Design the cover of a battery tower's plinth, 590×390 mm, closing top, sides and rear up to z 100 (datum: centre at floor level) and taking 532 kg of stacked units on a flat top; 2,000 a year. Below it stand two bearers, 49 mm wide, at y ±162 up to z 98.5, and cheeks with outer faces at x ±293.5, whose 16 mm tongues rise past it at y ±170; the separate front has its inner face at y −193.5 and returns to y −156.3. It must admit M5 posts at (277,−152), (−277,±152) and (263,152), a 6 mm hexagon key to feet at (±252,±162), and a 28×88 mm connector at (238,−48) floating 1.5 mm on 6 mm shoulders at y −48±56, and hold an M4-screwed guard at (238,−48±78), an M6 earth stud at the rear (x 200, z 35) and 73.4×33.4 mm side grips at z 43.

One sheet can close three sides and the top, so I punch and bend it from 1.5 mm steel DC01, which fills the step from the bearers to z 100. It is welded to bearers and cheeks and powder coated with them. Its sides fold down over the cheeks, which share the 5.2 kN (532 × 9.81) that comes down on it.

The next unit needs a flat landing, so the two M4 collars for the guard are drawn downward. Beyond y ±156 the top narrows to x ±286, which leaves the tongues free to rise.

The connector's window is 31.6 × 91.6 mm, 1.8 mm clear all round. Its shoulders run in 9 mm holes and stop after 1.5 mm, before the connector meets the sheet. Holes of 10 mm pass the key, which is 6.9 mm across its corners. The lower edges end 2 mm above the floor.

The model, in build123d:

```python
"""Plinth deck. The top, both sides and the rear wall."""

import math
from build123d import *

SIDES = (1, -1)
CORNERS = [(sx, sy) for sx in SIDES for sy in SIDES]
WIDTH = 590
DEPTH = 390
PLINTH_H = 100
X_OUT, Y_OUT = WIDTH / 2, DEPTH / 2
CLEAR = {3: 3.4, 4: 4.5, 5: 5.5, 6: 6.6, 16: 17.5}  # ISO 273 clearance holes
T, FRAME_T, RAIL_T, RELIEF, SEAM = 1.5, 2, 3, 2, 0.3
COLLAR_HS = {T: {4: 1.5, 5: 1.5, 6: 1.8}, FRAME_T: {4: 1.7, 5: 2}, RAIL_T: {6: 2.6}}  # by sheet and thread, as high as the hole's metal gives
X_IN = X_OUT - T
SIDE_FOLD, END_FOLD, WALL_FOOT, JOINT_GAP = 156, 286, 5, 0.5
POST_X = 277
POST_Y = 152
KEY_SHIFT = 14
TERMINAL_Y = 55
BLOCK_Y = 12
ROW_Y = 85
INNER_Y = ROW_Y - TERMINAL_Y
CONN_X, CONTACT_Y, SERIES_Y = 238, 30, BLOCK_Y - INNER_Y
CONN_Y = SERIES_Y - CONTACT_Y
SHROUD_W = 28
SHROUD_L = 88
SHROUD_R = 7
FLOAT = 1.5
FLOAT_Y = 56
SHOULDER_D = 6
SKIRT_Z, GRIP_HOLE_W, GRIP_HOLE_H, GRIP_HOLE_Z = 2, 74, 34, 43
BEARER_Y = 162
FOOT_X = 252
FOOT_ACCESS = 10
PLINTH_STUD = (200, 35)
DECK_Z = PLINTH_H - T
GUARD_EAR_Y = 78
EARTH_D = 6


def rect(u0, u1, v0, v1, r=0):
    """A rectangle between its edges, with corners of radius r."""
    return oblong(abs(u1 - u0), abs(v1 - v0), r, (u0 + u1) / 2, (v0 + v1) / 2)


def oblong(w, h, r=0, u=0, v=0):
    """A rectangle about its middle, with corners of radius r."""
    with BuildSketch(mode=Mode.PRIVATE) as sketch:
        with Locations((u, v)):
            if 2 * r >= min(w, h):
                SlotOverall(max(w, h), min(w, h), rotation=0 if w > h else 90)
            elif r:
                RectangleRounded(w, h, r)
            else:
                Rectangle(w, h)
    return sketch.face()


def disc(d, u=0, v=0):
    with BuildSketch(mode=Mode.PRIVATE) as sketch:
        with Locations((u, v)):
            Circle(d / 2)
    return sketch.face()


def strip(points, t, r=None):
    """The section of sheet t thick along a centre line, bent with inner radius r."""
    mean = (t if r is None else r) + t / 2
    points = [Vector(p) for p in points]
    ways = [(b - a).normalized() for a, b in zip(points, points[1:])]
    lefts = [Vector(-w.Y, w.X) for w in ways]
    edges, ends = [], []
    for side in (t / 2, -t / 2):
        first = last = points[0] + lefts[0] * side
        for k, corner in enumerate(points[1:-1]):
            turn = math.atan2(ways[k].cross(ways[k + 1]).Z, ways[k].dot(ways[k + 1]))
            radius = math.copysign(mean, turn)
            centre = corner - ways[k] * mean * math.tan(abs(turn) / 2) + lefts[k] * radius
            arc = [centre + n * (side - radius) for n in (lefts[k], (lefts[k] + lefts[k + 1]).normalized(), lefts[k + 1])]
            edges += [Edge.make_line(last, arc[0]), Edge.make_three_point_arc(*arc)]
            last = arc[2]
        ends.append((first, points[-1] + lefts[-1] * side))
        edges.append(Edge.make_line(last, ends[-1][1]))
    return Face(Wire(edges + [Edge.make_line(a, b) for a, b in zip(*ends)]))


def across(axis, at):
    """The sketch plane square to an axis: (y, z) across X, (x, z) across Y, (x, y) across Z."""
    return {"X": Plane.YZ.offset(at), "Y": Plane.XZ.offset(-at), "Z": Plane.XY.offset(at)}[axis]


def pad(axis, a, b, *sketches, mode=Mode.ADD):
    """Extrudes sketches along an axis from a to b."""
    plane = across(axis, min(a, b))
    extrude([plane * s for s in sketches], abs(b - a), dir=getattr(Axis, axis).direction, mode=mode)


def cut(axis, a, b, *sketches):
    pad(axis, a, b, *sketches, mode=Mode.SUBTRACT)


def holes(axis, a, b, d, places):
    cut(axis, a, b, *[disc(d, *p) for p in places])


def collars(axis, a, b, d, places):
    """Tapped holes in sheet that lies from a to b, their collars drawn out beyond b."""
    end = b + math.copysign(COLLAR_HS[abs(b - a)][d], b - a)
    pad(axis, b, end, *[disc(d + abs(b - a), *p) for p in places])
    holes(axis, a, end, d, places)


def about(centre, places):
    return [(centre[0] + u, centre[1] + v) for u, v in places]


POSTS = [(sx * POST_X - KEY_SHIFT * (sx == sy == 1), sy * POST_Y) for sx, sy in CORNERS]
FEET = [(sx * FOOT_X, sy * BEARER_Y) for sx, sy in CORNERS]
CONN = (CONN_X, CONN_Y)
FLOAT_SCREWS = [(0, s * FLOAT_Y) for s in SIDES]
GUARD_EARS = [(0, s * GUARD_EAR_Y) for s in SIDES]


def shroud(grow):
    """The outline of the connector's shroud, larger all round by grow."""
    return oblong(SHROUD_W + 2 * grow, SHROUD_L + 2 * grow, SHROUD_R + grow)


def socket_seat(z0, z1):
    """What a lid or the deck has for the floating socket"""
    cut("Z", z0, z1, Pos(*CONN) * shroud(FLOAT + 0.3))
    holes("Z", z0, z1, SHOULDER_D + 2 * FLOAT, about(CONN, FLOAT_SCREWS))


x, y, z, under_bend = X_OUT - T / 2, Y_OUT - T / 2, PLINTH_H - T / 2, PLINTH_H - WALL_FOOT
with BuildPart() as deck:
    pad("Y", -SIDE_FOLD, SIDE_FOLD, strip([(-x, SKIRT_Z), (-x, z), (x, z), (x, SKIRT_Z)], T))
    pad("X", -END_FOLD, END_FOLD, strip([(T + SEAM - Y_OUT, z), (y, z), (y, under_bend)], T))
    pad("Y", Y_OUT - T, Y_OUT, rect(SEAM - X_IN, X_IN - SEAM, SKIRT_Z, under_bend))
    for s in SIDES:
        pad("X", s * X_IN, s * X_OUT, rect(SIDE_FOLD, Y_OUT, SKIRT_Z, under_bend), rect(SIDE_FOLD + RELIEF, Y_OUT, under_bend, PLINTH_H - JOINT_GAP))
    cut("X", -X_OUT, X_OUT, oblong(GRIP_HOLE_W, GRIP_HOLE_H, 4, 0, GRIP_HOLE_Z))
    socket_seat(DECK_Z, PLINTH_H)
    holes("Z", DECK_Z, PLINTH_H, CLEAR[5], POSTS)
    collars("Z", PLINTH_H, DECK_Z, 4, about(CONN, GUARD_EARS))
    holes("Z", DECK_Z, PLINTH_H, FOOT_ACCESS, FEET)  # the feet are set from above with a hexagon key
    holes("Y", Y_OUT - T, Y_OUT, EARTH_D, [PLINTH_STUD])

result = deck.part
```
